Between the two bearing sleeves of a greased guide block sits a loose piece that keeps them apart and lets grease through to the shaft. 300 are needed a year.

Requirements, measured from the piece's own mid-length:
- It holds the sleeves' end faces 22.2 mm apart. These faces are flat from 53 to 73.7 mm diameter.
- It slides by hand into a 76.2 mm bore from either end, and may come to lie at any angle.
- A 50.8 mm shaft runs through it and must never touch it.
- Grease comes from a 5.5 mm hole in the bore's wall at mid-length, give or take 0.2 mm. The passage to the shaft is nowhere under 2 mm.
- At least 20 cm³ of grease stays round the shaft.
- One sleeve may push it against the other with 1.25 kN.

Since the piece may turn to any angle, a single feed hole could miss the grease inlet. A channel all round the outside solves this. It is 8 mm wide, so it covers the 5.5 mm inlet even when shifted by 0.2 mm, and its 71 mm floor leaves 2.6 mm of depth below the housing's bore. Two opposite 4 mm holes lead on to the shaft.

The ring is turned from 3 × 1/4 in tube in 6061-T6. The tube's own 63.5 mm bore needs no cutting. It clears the shaft by 6.35 mm all round and holds 25 cm³ of grease. The outside is turned to 75.6 mm, loose enough to slide in by hand, and the edges are chamfered 0.5 mm.

Strength isn't critical. The wall under the channel is 3.75 mm, about 760 mm² in section at the feed holes, so 1.25 kN gives 1.6 MPa.

The model, in FreeCAD:

```python
"""Spacer."""

import FreeCAD as App
import Part
from FreeCAD import Vector

INCH = 25.4
SPACER_L, SPACER_D, SPACER_BORE = 7 / 8 * INCH, 75.6, 2.5 * INCH
SPACER_CHAMFER = 0.5
CHANNEL_D, CHANNEL_W, FEED_D = 71, 8, 4

base = Vector(0, 0, -SPACER_L / 2)
spacer = Part.makeCylinder(SPACER_D / 2, SPACER_L, base)
spacer = spacer.cut(Part.makeCylinder(SPACER_BORE / 2, SPACER_L, base))
spacer = spacer.makeChamfer(
    SPACER_CHAMFER, [e for e in spacer.Edges if isinstance(e.Curve, Part.Circle)]
)

channel_base = Vector(0, 0, -CHANNEL_W / 2)
channel = Part.makeCylinder(SPACER_D / 2 + 1, CHANNEL_W, channel_base)
channel = channel.cut(Part.makeCylinder(CHANNEL_D / 2, CHANNEL_W, channel_base))
spacer = spacer.cut(channel)

feed = Part.makeCylinder(FEED_D / 2, SPACER_D, Vector(0, -SPACER_D / 2, 0), Vector(0, 1, 0))
result = spacer.cut(feed)
Part.show(result)
```
